A wheel's gearmotor sits in a round aluminium housing on a robot's suspension arm, and this part closes the housing's hull-side end against mud and hosing, yet must come off whenever the motor's plug has to be reached. The housing's end is a plain ring, 140 mm outside and 124 mm inside; measured inward from its face, the motor and its plug begin at 9.5 mm near the axis, and a 16 mm cable hole crosses the wall from 12 mm on. Outside, 20 mm are free, no load acts apart from splashes and stray stones, and 24 are needed a year.

The seal and the narrow end ring shape this cap. It is turned from a slice of 6061 bar, because a groove for a round seal wants a lathe.

A 4 mm disc covers the full 140 mm. Behind it a hollow spigot enters the 124 mm bore by 8 mm, which stops short of the cable hole at 12 mm. Its inside is open to 112 mm, so the motor and plug have 9.5 mm of room in front of them, not 1.5 mm.

The spigot carries an O-ring of 2.5 mm cord in a groove 120 mm across at its root. That leaves 2 mm for the cord, a squeeze of 20 %. The seal works on the bore, so it doesn't depend on even screw tension.

The ring is only 8 mm wide. A countersunk M3 head, 6.7 mm, fits on it; an M4 head, at 9 mm, would overhang. Twelve M3 screws on a 132 mm circle hold the cap flush.

With the screws out, the O-ring still grips the bore, and a plain flush disc would offer a tool only its 0.3 mm chamfer. So the disc has two opposite notches for a screwdriver, milled into its rim on the side that meets the ring, midway between screws: 10 mm wide, 3 mm deep from the rim and 1.5 mm high. They stay outside the seal.

The model, in CadQuery:

```python
"""Socket cap."""

import cadquery as cq

CLEAR = {3: 3.4, 4: 4.5, 5: 5.5, 6: 6.6, 8: 9.0, 10: 11.0}
SLIP = 0.05
EDGE = 0.3  # chamfer on turned edges
SOCKET_D = 140
SOCKET_BORE = 124
CAP_T, CAP_PCD = 4, 132
NOTCH_W, NOTCH_DEPTH, NOTCH_H = 10, 3, 1.5  # for a screwdriver, which lifts the cap off against its O-ring


def o_ring_pilot(d, z0, way):
    """A pilot 8 long with the groove for a 2.5 cord, from its root to its end."""
    return [(w, z0 + way * z) for w, z in ((d - SLIP, 0), (d - SLIP, 2.4), (d - 4, 2.4), (d - 4, 5.7), (d - SLIP, 5.7), (d - SLIP, 8))]


def outside_corner(edge):
    """The rim of the cap, and the pilot's edges other than its root and the bottom of its groove."""
    r, z = edge.radius(), edge.Center().z
    in_groove = abs(r - (SOCKET_BORE - 4) / 2) < 0.01
    return r > SOCKET_D / 2 - 0.01 or (z > 0.01 and not in_groove)


steps = [(0, -CAP_T), (SOCKET_D, -CAP_T), (SOCKET_D, 0), *o_ring_pilot(SOCKET_BORE, 0, 1), (SOCKET_BORE - 12, 8), (SOCKET_BORE - 12, 0), (0, 0)]

result = (
    cq.Workplane("XZ")
    .polyline([(d / 2, z) for d, z in steps])
    .close()
    .revolve(360, (0, 0), (0, 1))
    .edges("%CIRCLE")
    .filter(outside_corner)
    .chamfer(EDGE)
)

# countersunk M3 screws
result = (
    result.faces("<Z")
    .workplane(origin=(0, 0, -CAP_T))
    .polarArray(CAP_PCD / 2, 15, 360, 12)
    .cskHole(CLEAR[3], 2.24 * 3, 90)
)

# notches in the rim, midway between screws
notches = (
    cq.Workplane("XY")
    .pushPoints([(s * SOCKET_D / 2, 0) for s in (1, -1)])
    .box(2 * NOTCH_DEPTH, NOTCH_W, 2 * NOTCH_H)
)
result = result.cut(notches)
```
